Link piece between a servo motor, standing on top, and a right-angle gearbox. Depths are from the motor's mounting face, downward.

The motor has a 94.96 h7 spigot, 3 long, a 120 mm square flange 12 thick, and four holes for M6 × 25 screws on a 145 circle at 45 degrees. Its 19 mm shaft reaches 40 down. The gearbox face lies at 63, with a 59.96 pilot standing 4 up from it and four M6 threads, 16 deep, on an 80 circle at 45 degrees.

The shaft enters a clamp hub 46 across, from 21 to 49 deep. Its screw lies 31 deep along x, at y = -16, and is tightened from the +x side with the motor fitted. Afterwards the inside must be closed to dust.

The two shafts must line up within a few hundredths. Torque is 9.6 N m at peak; the motor weighs 10 kg. 600 a year.

Alignment decides the method. Both pilots, 95 H7 and 60 H7, are bored in one chucking, so they share an axis within 0.03. The spigots' play, up to 0.11 at the motor and 0.07 at the gearbox, could add half of each, 0.09 in all, which is too much. So the clamp is tightened while the motor's screws are still loose: the hub draws the motor into line, and the screws then hold it there. As the motor can always move by 0.02, at most 0.035 + 0.03 - 0.02 = 0.045 is left. The square outline is milled first on a 6061 block.

The body is 116 square and 63 high. The 95 bore runs down to a 12 mm floor. It clears the clamp hub, and leaves room for the heads of the M6 screws that hold the floor to the gearbox. The solid corners take the motor's M6 threads, 15 deep. A turned cone trims the lower corners.

For the clamp screw a 6.8 mm hole enters from the +x side. It is threaded M8 for only the outer 10 mm of a 13 mm wall, so the plug that closes it cannot be screwed through and fall in. Torque and weight are small for these sections.

The model, in build123d:

```python
"""Motor adapter."""

import math
from functools import cache
from build123d import *

G18, G14 = 9.73, 13.16  # ISO 228 pipe threads
THREADS = {3: (0.5, 2.5), 4: (0.7, 3.3), 5: (0.8, 4.2), 6: (1, 5), 8: (1.25, 6.8), 12: (1.75, 10.2), 25: (1.5, 23.5), 32: (1.5, 30.5), G18: (0.907, 8.8), G14: (1.337, 11.8)}
CLEAR = {3: 3.4, 4: 4.5, 5: 5.5, 6: 6.6}
LEAD_IN = 0.5
MOTOR_PCD = 145
SPIGOT_D = 95
TIE_PCD = 113
ADAPTER_W, ADAPTER_H, ADAPTER_CORNER, ADAPTER_CONE = 116, 63, 5, 12
ADAPTER_FLOOR = 12
ADAPTER_PILOT = 60
ADAPTER_PCD = 80
CLAMP_Y, CLAMP_Z = -16, -31  # the access hole, from the motor's axis and face
UP, DOWN = (Align.CENTER, Align.CENTER, Align.MIN), (Align.CENTER, Align.CENTER, Align.MAX)


def polar(radius, angle):
    return radius * math.cos(math.radians(angle)), radius * math.sin(math.radians(angle))


def circle_of(pcd, count, start=45):
    return [polar(pcd / 2, start + k * 360 / count) for k in range(count)]


def grid_of(a, b, at=(0, 0)):
    return [(at[0] + i * a / 2, at[1] + j * b / 2) for i, j in ((1, 1), (-1, 1), (-1, -1), (1, -1))]


def corners(points):
    """A closed outline as (end, via) pairs: via is a point on an arc, or None for a line.
    A third number rounds that corner, or chamfers it if negative; a third pair is the via of an arc that ends there."""
    path = []
    for before, (x, y, *how), after in zip(points[-1:] + points, points, points[1:] + points[:1]):
        if not how or isinstance(how[0], tuple):
            path.append(((x, y), how[0] if how else None))
            continue
        here = Vector(x, y)
        back, on = (Vector(*before[:2]) - here).normalized(), (Vector(*after[:2]) - here).normalized()
        half = math.acos(back.dot(on)) / 2
        leg = how[0] / math.tan(half) if how[0] > 0 else -how[0]
        via = here + (back + on).normalized() * (how[0] / math.sin(half) - how[0])
        path += [(tuple(here + back * leg)[:2], None), (tuple(here + on * leg)[:2], tuple(via)[:2] if how[0] > 0 else None)]
    return [step for last, step in zip(path[-1:] + path, path) if math.dist(last[0], step[0]) > 1e-6]


def sketch(points, plane=Plane.XY):
    path = corners(points)
    edges = [Edge.make_three_point_arc(a, via, b) if via else Edge.make_line(a, b) for (a, _), (b, via) in zip(path[-1:] + path, path)]
    return plane * Face(Wire(edges))


def section(points):
    """Half of a round piece's section, as (radius, z), to revolve about z."""
    return sketch(points, Plane.XZ)


def square(width, corner):
    return [(x, y, corner) for x, y in grid_of(width, width)]


def drill_depth(size, thread):
    return thread + 3 * THREADS[size][0]


@cache
def tapped(size, thread):
    """A blind tapped hole down from z = 0, with the tap drill's run-on and point."""
    core, deep = THREADS[size][1] / 2, drill_depth(size, thread)
    return Solid.revolve(section([(0, 0), (size / 2, 0), (size / 2, -thread), (core, -thread), (core, -deep), (0, -deep - core * math.tan(math.radians(20)))]), 360, Axis.Z)


TIE_HOLES, MOTOR_HOLES, ADAPTER_HOLES = (circle_of(pcd, 4) for pcd in (TIE_PCD, MOTOR_PCD, ADAPTER_PCD))
THREAD_DEPTH = {"cover": 8.5, "earth": 7.5, "plug": 10, "rack": 12, "mount": 15, "retainer": 8.5, "tie": 16, "motor": 15, "brake": 9.5, "cap": 6, "encoder": 7, "tail": 9, "ball": 18, "boss": 6, "tool": 6, "port": 8}
ADAPTER_REACH = ADAPTER_W / math.sqrt(2)  # from the axis to a corner
ADAPTER_OUTSIDE = [(ADAPTER_W / 2 - 1, -ADAPTER_H), (ADAPTER_REACH, ADAPTER_CONE + 2 - ADAPTER_H), (ADAPTER_REACH, 0)]
ADAPTER_INSIDE = [(SPIGOT_D / 2, 0, -LEAD_IN), (SPIGOT_D / 2, ADAPTER_FLOOR - ADAPTER_H, 1), (ADAPTER_PILOT / 2, ADAPTER_FLOOR - ADAPTER_H), (ADAPTER_PILOT / 2, -ADAPTER_H, -LEAD_IN)]


@cache
def make_motor_adapter():
    with BuildPart() as adapter:
        revolve(section(ADAPTER_OUTSIDE + ADAPTER_INSIDE), Axis.Z)
        extrude(sketch(square(ADAPTER_W, -ADAPTER_CORNER)), ADAPTER_H, both=True, mode=Mode.INTERSECT)
        with Locations(*MOTOR_HOLES):
            add(tapped(6, THREAD_DEPTH["motor"]), mode=Mode.SUBTRACT)
        with Locations(*ADAPTER_HOLES):
            Hole(CLEAR[6] / 2)
        with Locations(Location((0, CLAMP_Y, CLAMP_Z), (0, 90, 0))):  # for the key of the input clamp
            Cylinder(THREADS[8][1] / 2, ADAPTER_W, align=UP, mode=Mode.SUBTRACT)
            with Locations((0, 0, ADAPTER_W / 2)):  # its thread ends short, so that the plug can't fall in
                Cylinder(8 / 2, THREAD_DEPTH["plug"], align=DOWN, mode=Mode.SUBTRACT)
    return adapter.part


result = make_motor_adapter()
```
